Two spur gears sit in an open case on the side of a robot's wrist. A lid is wanted that keeps their grease in and wash water out. Origin: the large gear's axis, on the case's milled rim; x points away from the small gear, mm.

- Rim: its outside follows a circle of radius 104 at the origin and one of 73 at x = −130. It is about 16 wide.
- Seven M6 threads, 15 deep: at radius 95 at ±30° and ±90°; and at radius 64 round the small gear, at 105°, 180° and 255°.
- Gears end 4 below the rim, their shafts 2 below.
- Grease for the wrist's last two axes is pumped in here.
- It may stand out by 65. It rides at the arm's far end, so weight counts.
- 400 a year.

The lid carries no load but travels at the end of a long arm, so it is aluminium. A356 in sand suits 400 a year; a die would cost more than it saves.

The outline follows the rim's two circles. The flange is 10 mm thick, and its underside is the only large face that is milled, because it seals: flange sealant goes between it and the rim, since bare metal alone would let grease and water through. Each of the seven screws gets a small flat seat, 2 mm deep, since the cast top is neither level nor smooth.

Gears and shafts stay below the rim, so the lid could be flat. Over the large gear it rises into a shallow dome, 34 mm high outside and 24 mm inside. The grease nipple's M8 thread goes through the dome's top, 40 mm off the axis, so grease enters the hollow and reaches the gears from there.

The part in CadQuery (millimetres):

```python
"""Gear cover."""

import math
import cadquery as cq

STOCK = 4
DRAFT = 1.5
MODULE = 2.5
CROSS_TEETH = 64
SIDE_TEETH = 40
SIDE_OFFSET = MODULE * (CROSS_TEETH + SIDE_TEETH) / 2


def polar(r, angle, centre=(0, 0)):
    return centre[0] + r * math.cos(math.radians(angle)), centre[1] + r * math.sin(math.radians(angle))


def drafted_disc(d, z, height, edge, taper):
    """A disc drawn out upwards with draft, its far edge rounded."""
    return cq.Workplane("XY", origin=(0, 0, z)).circle(d / 2).extrude(height, taper=taper).faces(">Z").edges().fillet(edge)


# round the two spur gears
CROSS_R, SIDE_R = 104, 73
SIDE_CENTRE = (-SIDE_OFFSET, 0)
TANGENT = math.degrees(math.acos((SIDE_R - CROSS_R) / SIDE_OFFSET))  # where the straight sides touch both arcs
GEAR_COVER_SCREWS = [*(polar(95, a) for a in (-90, -30, 30, 90)), *(polar(64, a, SIDE_CENTRE) for a in (105, 180, 255))]

flange = (
    cq.Workplane("XY", origin=(0, 0, -STOCK))
    .moveTo(*polar(CROSS_R, -TANGENT))
    .threePointArc((CROSS_R, 0), polar(CROSS_R, TANGENT))
    .lineTo(*polar(SIDE_R, TANGENT, SIDE_CENTRE))
    .threePointArc((-SIDE_OFFSET - SIDE_R, 0), polar(SIDE_R, -TANGENT, SIDE_CENTRE))
    .close()
    .extrude(10 + STOCK, taper=DRAFT)
    .faces(">Z").edges().fillet(1.5)
)

cover = (
    flange
    .union(drafted_disc(174, 10, 24, 7, taper=4))
    .cut(drafted_disc(158, -STOCK, 24 + STOCK, 5, taper=4))
)

# joint face
cover = cover.cut(cq.Workplane("XY", origin=(-50, 0, 0)).rect(330, 230).extrude(-STOCK))

# screw holes and their seats
cover = (
    cover.copyWorkplane(cq.Workplane("XY", origin=(0, 0, 10)))
    .pushPoints(GEAR_COVER_SCREWS)
    .cboreHole(6.6, 12, 2)
)

# the grease goes on past the two spur gears to the wrist's last two axes
cover = cover.copyWorkplane(cq.Workplane("XY", origin=(40, 0, 34))).hole(8, 14)

result = cover
```
